Outer side skin of a floor-standing machine, 400 a year. Datum: floor, and the machine's middle plane (y = 0, rear positive on the left side; the right side is the same turned half a turn).

- Cabinet outline: y = ±530, top at 1,370 mm. The lower edge stays 88 mm off the floor.
- Front, rear and top skins of 1.5 mm steel meet it 22 mm in from its outer face. Separate caps fill both upper corners, 45 × 45 mm.
- The frame behind offers M4 threads at (y, height): −457, −365, −235, 235 and 445 at 735; 476 at 757; −365 and 445 at 985; −365, 40 and 445 at 1,230.
- A conveyor ends 8 mm in from the outer face, spanning y = −196 to 197 and heights 822 to 883. Boards pass at 880, and the neighbour's conveyor must reach it.
- Some sites need a passage of 100 × 195 mm, centred at y = 120, height 580.
- Inside, a gantry moves at up to 1 m/s. Its beam comes within 57 mm of the outer face, from 990 mm up, and its head comes down to the boards.
- Indoor use. The skins welded to it hang on its screws, with half the roof, hoods and lower panels; on the right side also a monitor, and a keyboard tray that must take 200 N. With the skin itself that is about 55 kg, and the 200 N.

A flat sheet over a metre wide would drum and show its edges. I use 1.5 mm DC01, the thickness of the skins it is welded to, laser-cut and bent at front, rear and top. The three returns are 22 mm deep, so they end where the neighbouring skins begin, and they stiffen the edges. The bends have a 12 mm outside radius. They stop 45 mm short of each upper corner, because a brake cannot fold a corner that closes in three directions.

The conveyor window is 432 mm wide, which leaves 19 mm or more beside the conveyor at its widest. Its top edge is at 908 mm, 28 mm above the belts, for boards that already carry parts. Left open, the window is a hazard: between the conveyor's rails an arm can reach through it to the gantry, 57 mm inside, where ISO 13857 asks for 850 mm. So I ask the designer of the line's guards for a closed tunnel round the neighbour's conveyor, 850 mm long, at most 120 mm high inside and on its own feet. Its flange, 480 × 170 mm with the lower edge at 744 mm, covers the rest of the window and clears the screws' washers below. It is screwed to four M4 clinch nuts, pressed into this skin from inside at y = ±230 and heights 770 and 890. Without the tunnel the machine must not run.

The site passage is cut as four seams 1.2 mm wide that do not meet. The piece hangs by its corners until someone knocks it out. Eleven 6 mm holes take the M4 screws, with a 12 mm washer under each head. They leave 1 mm each way, because a welded frame of this size is easily 1 mm out. The usual 4.5 mm holes would leave only 0.25 mm, and some screws would not start. The screws carry 740 N at worst, or 67 N each. Tightened to 2 N m, an M4 screw clamps with about 2,500 N, and at a friction of 0.15 that holds 375 N.

The model, in CadQuery:

```python
"""Side panel."""

import cadquery as cq


def grid(us, vs):
    return [(u, v) for u in us for v in vs]


def both(half, middle=0):
    return (middle - half, middle + half)


CLINCH_HOLE = {3: 4.2, 4: 5.4}
SIDE_SCREW_HOLE = 6  # for M4 with a 12 mm washer, as the welded frame may be 1 mm out
DEPTH = 1060
HEIGHT = 1370
SKIRT = 88
FACE = DEPTH / 2
SKIN = 1.5
EDGE_R, CORNER_R, RETURN = 12, 45, 22
SLOT_HALF, SLOT_Z = 216, (750, 908)
TUNNEL_NUTS = grid(both(230), (770, 890))  # M4 clinch nuts, for the flange of the tunnel that guards the window
KNOCK_OUT_AT, KNOCK_OUT_W, KNOCK_OUT_H, KNOCK_OUT_SEAM = (120, 580), 100, 195, 1.2  # it hangs by its four corners
FRAME_TOP = 745
UPRIGHT_Y = (-365, 445)
HEAD_RAIL_Z = 1230
SIDE_SCREW_Z, UPRIGHT_SCREW_Z = 735, 985
SIDE_SCREWS_LOW = grid((-457, UPRIGHT_Y[0], -235, 235, UPRIGHT_Y[1]), (SIDE_SCREW_Z,))
SIDE_SCREWS_HIGH = grid((UPRIGHT_Y[0], sum(UPRIGHT_Y) / 2, UPRIGHT_Y[1]), (HEAD_RAIL_Z,))
TAB_HOLE_Z = 12
SIDE_TAB = (476, FRAME_TOP + TAB_HOLE_Z)
SIDE_SCREWS = SIDE_SCREWS_LOW + SIDE_SCREWS_HIGH + grid(UPRIGHT_Y, (UPRIGHT_SCREW_Z,)) + [SIDE_TAB]


def make_side_panel():
    # skin with its front and rear returns
    skin = (
        cq.Workplane("XY", origin=(0, 0, SKIRT))
        .moveTo(RETURN, -FACE)
        .lineTo(EDGE_R, -FACE)
        .tangentArcPoint((0, -FACE + EDGE_R), relative=False)
        .lineTo(0, FACE - EDGE_R)
        .tangentArcPoint((EDGE_R, FACE), relative=False)
        .lineTo(RETURN, FACE)
        .lineTo(RETURN, FACE - SKIN)
        .lineTo(EDGE_R, FACE - SKIN)
        .tangentArcPoint((SKIN, FACE - EDGE_R), relative=False)
        .lineTo(SKIN, -FACE + EDGE_R)
        .tangentArcPoint((EDGE_R, -FACE + SKIN), relative=False)
        .lineTo(RETURN, -FACE + SKIN)
        .close()
        .extrude(HEIGHT - CORNER_R - SKIRT)
    )
    # top return, clear of the corners
    top = (
        cq.Workplane("XZ")
        .moveTo(0, HEIGHT - CORNER_R)
        .lineTo(0, HEIGHT - EDGE_R)
        .tangentArcPoint((EDGE_R, HEIGHT), relative=False)
        .lineTo(RETURN, HEIGHT)
        .lineTo(RETURN, HEIGHT - SKIN)
        .lineTo(EDGE_R, HEIGHT - SKIN)
        .tangentArcPoint((SKIN, HEIGHT - EDGE_R), relative=False)
        .lineTo(SKIN, HEIGHT - CORNER_R)
        .close()
        .extrude(FACE - CORNER_R, both=True)
    )
    slot = (
        cq.Workplane("YZ")
        .center(0, sum(SLOT_Z) / 2)
        .rect(2 * SLOT_HALF, SLOT_Z[1] - SLOT_Z[0])
        .extrude(SKIN)
        .edges("|X")
        .fillet(4)
    )
    y, z = KNOCK_OUT_AT
    return (
        skin.union(top)
        .cut(slot)
        .copyWorkplane(cq.Workplane("YZ"))
        .pushPoints(grid(both(KNOCK_OUT_W / 2, y), (z,)))
        .rect(KNOCK_OUT_SEAM, KNOCK_OUT_H - 6)
        .cutBlind(SKIN)
        .pushPoints(grid((y,), both(KNOCK_OUT_H / 2, z)))
        .rect(KNOCK_OUT_W - 6, KNOCK_OUT_SEAM)
        .cutBlind(SKIN)
        .pushPoints(TUNNEL_NUTS)
        .circle(CLINCH_HOLE[4] / 2)
        .cutBlind(SKIN)
        .pushPoints(SIDE_SCREWS)
        .circle(SIDE_SCREW_HOLE / 2)
        .cutBlind(SKIN)
    )


result = make_side_panel()
```
